Radio and satellite aerials stand upright beside the hub of a spraying drone, each on a small housing that is open to sun, chemicals and knocks; 400 are needed a year. Taking the hub's top level and the outer face of its side panel as datum, the aerial's threaded jack (1/4-36, with a flat 2.75 mm from its axis) stands vertically 50 mm out and arrives ready fitted to its cable, which comes through the panel 28 mm down; two 3.5 mm tapping screws come through the panel at the same height, 31 mm either side. The hub's 3 mm top plate overhangs the panel by 5 mm, its bottom plate by up to 25 mm from 57 mm down, and the longest aerial is 155 mm and 20 g.

Sun and spray point to ASA, and 400 a year with a hollow shape justify a small injection mould. The housing is a 3 mm shell, open toward the panel. The jack goes in from there with its cable attached, then up through the top, where the flat in its hole stops it turning under the nut.

In plan the shell narrows from 76 mm at the panel to a rounded nose 68 mm out. The wide root spreads the two screws against a knock on the aerial. They bite into bosses with 2.9 mm pilots, 12 mm deep.

A notch clears the top plate's edge, and the foot ends 0.2 mm above the bottom plate. The notch goes through the roof and leaves a 0.5 mm slit along the plate's edge, where rain and spray run in; the floor falls toward the panel, and if it were closed, liquid would gather below the cable's hole. So a drain slot 6 mm wide goes through the floor from the panel to 10 mm out, where the underside stands 2.4 mm above the bottom plate; the core forms it. The inside and the bosses have 0.6° of draft so that one core draws out of the open back; a slide from above forms the top and the jack's hole.

The model, in CadQuery:

```python
"""Aerial ear. The jack goes in from the back with its lead.

The origin is on the jack's axis at the hub's top level; x points away from the panel, whose outer face is at x = -50.
"""

import math
import cadquery as cq

ARM_Z = 1072
HUB_GAP = 54
PLATE_T = 3
PLATE_FLAT = 315
HUB_FLOOR = ARM_Z - HUB_GAP / 2
HUB_TOP = ARM_Z + HUB_GAP / 2 + PLATE_T
PANEL_R = 307
EAR_R = 360
EAR_TIP_H = 42
EAR_WALL = 3
EAR_DRAFT = 0.6
EAR_SCREW_Y = 31
EAR_WAY = 28
EAR_PILOT = 2.9
EAR_DRAIN_W = 6
EAR_DRAIN_L = 10
SMA_D = 6.35
SMA_FLAT = 2.75
JACK_SEAT = -3.2
EAR_L, EAR_SCREWS = EAR_R - PANEL_R - PLATE_T, [(s * EAR_SCREW_Y, -EAR_WAY) for s in (-1, 1)]


def tan(a): return math.tan(math.radians(a))


def side_prism(points):
    """A polygon in x and z, extruded across the whole ear."""
    return cq.Workplane("XZ").polyline(points).close().extrude(40, both=True)


def screw_rods(d, length, taper):
    """Tapered rods on the screws' axes, from the panel outward."""
    return (
        cq.Workplane("YZ", origin=(-EAR_L, 0, 0))
        .pushPoints(EAR_SCREWS)
        .circle(d / 2)
        .extrude(length, taper=taper)
    )


def ear_body(wall):
    """An ear's outside, or with a wall the room inside it, which is open toward the panel."""
    root, tip, foot = 38 - wall, 18 - wall, HUB_FLOOR + 0.2 - HUB_TOP + wall
    body = (
        cq.Workplane("XY", origin=(0, 0, foot))
        .polyline([
            (-EAR_L, -root), (2 - EAR_L, -root), (tip, 0.7 * wall - 14),
            (tip, 14 - 0.7 * wall), (2 - EAR_L, root), (-EAR_L, root),
        ])
        .close()
        .extrude(-foot)
        .edges("|Z and >X")
        .fillet(14 - wall)
    )
    body = body.cut(side_prism([(-EAR_L, foot), (18, wall - EAR_TIP_H), (18, foot)]))
    body = body.cut(
        cq.Workplane("XY", origin=(-EAR_L, -40, -PLATE_T - 0.2))
        .box(PLATE_FLAT + 0.5 - EAR_R + EAR_L, 80, PLATE_T + 0.2, centered=False)
    )
    if wall:
        roof = [(x, JACK_SEAT - (x - 3) * tan(EAR_DRAFT)) for x in (-EAR_L, 18)]
        body = body.cut(side_prism([(-EAR_L, 0), *roof, (18, 0)]))
        body = body.cut(screw_rods(7, EAR_L, -EAR_DRAFT))
    return body


def jack_shank(play, start, end):
    """The jack's thread, with the flat that keeps it from turning."""
    flat = (
        cq.Workplane("XY", origin=(SMA_FLAT + play / 2, -SMA_D, start))
        .box(SMA_D, 2 * SMA_D, end - start, centered=False)
    )
    return (
        cq.Workplane("XY", origin=(0, 0, start))
        .circle((SMA_D + play) / 2)
        .extrude(end - start)
        .cut(flat)
    )


part = (
    ear_body(0)
    .cut(ear_body(EAR_WALL))
    .cut(jack_shank(0.25, JACK_SEAT - 1, 0))
    .cut(screw_rods(EAR_PILOT, 12, EAR_DRAFT))
)

# Drain through the floor at the panel, narrowing outward by the core's draft
wide, narrow = EAR_DRAIN_W / 2, EAR_DRAIN_W / 2 - EAR_DRAIN_L * tan(EAR_DRAFT)
drain = (
    cq.Workplane("XY", origin=(0, 0, HUB_FLOOR - HUB_TOP))
    .polyline([
        (-EAR_L, -wide), (EAR_DRAIN_L - EAR_L, -narrow),
        (EAR_DRAIN_L - EAR_L, narrow), (-EAR_L, wide),
    ])
    .close()
    .extrude(HUB_TOP - HUB_FLOOR - EAR_TIP_H)
)

result = part.cut(drain)
```
